A thin spring leaf holds a removable cover and flexes outward each time the cover is pulled off. The leaf is riveted to a steel plate, and this part backs it under the rivets' outer heads.

- Datum: the fixed end of the leaf, which is 20 mm wide and 0.6 mm thick.
- Two 3 mm rivets stand on its centre line, 7 and 17 mm from that end.
- The leaf is flat for at least 30 mm and must be free to bend beyond the rivets.
- The bending must not fall on the rivet holes.
- Dry indoor air, with some dust.
- The quantity is 6,000 a year.

Without backing, the leaf would bend at the second rivet, where a hole weakens it. A flat plate over the riveted end moves the bending to a straight edge across the full width.

I make it 24 mm long, so its edge lies 7 mm beyond the second rivet's centre, and 20 mm wide to match the leaf. At 1 mm it is thicker than the leaf: stiffness grows with the cube of thickness, so it is (1 / 0.6)³ = 4.6 times as stiff.

Plain DC01 serves, because this piece isn't meant to flex. It is laser-cut with two 3.1 mm holes and 0.5 mm corners, then tumbled, which takes off burrs that could mark the spring, and zinc-plated.

The part in FreeCAD (millimetres):

```python
"""Clip plate."""

import FreeCAD as App
import Part
from FreeCAD import Vector

CLIP_W = 20
KEEPER_T = 1
KEEPER_L = 24
RIVETS = (7, 17)

plate = Part.makeBox(KEEPER_L, CLIP_W, KEEPER_T, Vector(0, -CLIP_W / 2, 0))
corners = [e for e in plate.Edges if abs(e.CenterOfMass.z - KEEPER_T / 2) < 1e-6]
plate = plate.makeFillet(0.5, corners)
holes = [Part.makeCylinder(3.1 / 2, KEEPER_T, Vector(x, 0, 0)) for x in RIVETS]

result = plate.cut(holes)
Part.show(result)
```
